A bridge is needed, 300 a year, that takes flat springs, 12.7 mm across, from the top of a vibratory bowl's inner track out over the bowl's wall, which has an inside radius of 153 mm, clockwise from 90° to 29°. The track ends at 90° between radii of 131 and 153 mm, banked 10° down toward the outside, and its face at 142 mm radius is the zero for heights; the springs should step down 0.6 mm there, so that no weld stands in their way. Outside, the bridge meets an upright wall of 153 mm inside radius, centred 43 mm from the bowl's axis in the 8° direction, and at 29° it ends against an upright support between radii of 155 and 192.5 mm; the springs must lean on the outer wall all the way, and those that fall off the inner edge must land in the bowl.

Springs keep to the outer wall only if the ramp banks outward everywhere and its outer edge stays level. A flat sheet can't do both, so this one, laser cut from 2 mm 304, is rolled to a slight crown of 900 mm radius and tilted 9° toward 65°.

- **Level edge:** along the tilt, the outer edge lies 115 mm from the outer wall's centre at the start, 153 mm midway and 132 mm at the end. A flat sheet would dip (153 − 115) × tan 9° = 6 mm and climb again. The crown holds the edge level within 0.4 mm.
- **Bank:** across the path it is about 11° at the start and 10° at the end, close to the track's. Flat, it would be 8° and 7°.
- **Inner edge:** it curves from 131 mm through 145 mm to 153 mm radius and never passes the bowl wall's inner face, so a spring that slips off falls back inside.

CAD program (CadQuery, mm):

```python
"""Ramp. Carries the track out over the wall; rolled to a slight crown, so that it banks outward all along.

The bowl's axis is x = y = 0. The track's face at 142 mm radius, the brief's zero for heights, lies at z = 5.6 here.
Heights named ..._Z are taken from the floor under the machine, and z = 0 is at FLARE_Z.
"""

import math
import cadquery as cq

PLATE_R = 150
SHEET_T = 2
SKIRT_T = 3
BOWL_IN = PLATE_R + SKIRT_T
BOWL_R = BOWL_IN + SHEET_T
RIM_Z = 333
LEDGE_W = 22
SEAM_DROP = 0.6  # the parts step down about this far at each seam of the track, so that no weld stands in their way
FLARE_FROM = 90
FLARE_TO = 29
FLARE_SWING = 16
FLARE_Z = 299
FLARE_SEAM = 0.05
RAMP_ANGLE, RAMP_BANK, RAMP_CROWN_R, RAMP_APEX_Z, RAMP_MID_R = 65, 9, 900, 326.5 - SEAM_DROP, 145
PAN_R = 224


def sin(angle):
    return math.sin(math.radians(angle))


def cos(angle):
    return math.cos(math.radians(angle))


def polar(radius, angle):
    return (radius * cos(angle), radius * sin(angle))


FLARE_CENTRE = cq.Vector(*polar(BOWL_R, FLARE_FROM)) - cq.Vector(*polar(BOWL_R, FLARE_FROM + FLARE_SWING))


def under_ramp(depth, zero):
    """All that lies deeper than depth under the ramp's crowned face, for a piece whose origin is at the height zero."""
    return (
        cq.Workplane("YZ")
        .center(0, -RAMP_CROWN_R)
        .circle(RAMP_CROWN_R - depth)
        .extrude(2 * PAN_R, both=True)
        .rotate((0, 0, 0), (0, 1, 0), RAMP_BANK)
        .rotate((0, 0, 0), (0, 0, 1), RAMP_ANGLE)
        .translate((FLARE_CENTRE.x, FLARE_CENTRE.y, RAMP_APEX_Z - zero))
    )


inner_start, inner_end = polar(BOWL_IN - LEDGE_W, FLARE_FROM), polar(BOWL_IN, FLARE_TO + FLARE_SEAM)
flare = (
    cq.Workplane("XY", origin=(0, 0, -SHEET_T))
    .center(FLARE_CENTRE.x, FLARE_CENTRE.y)
    .circle(BOWL_IN)
    .extrude(RIM_Z - FLARE_Z)
)
form = (
    cq.Workplane("XY", origin=(0, 0, -SHEET_T))
    .moveTo(*inner_end)
    .lineTo(*polar(2 * PAN_R, FLARE_TO))
    .lineTo(*polar(2 * PAN_R, FLARE_FROM))
    .lineTo(*inner_start)
    .threePointArc(polar(RAMP_MID_R, RAMP_ANGLE), inner_end)
    .close()
    .extrude(RIM_Z - FLARE_Z)
    .intersect(flare)
    .intersect(under_ramp(0, FLARE_Z))
)
sheet = form.faces(">Z").val().thicken(-SHEET_T)
ramp = cq.Solid.makeSolid(sheet.Shells()[0])

result = cq.Workplane(obj=ramp)
```
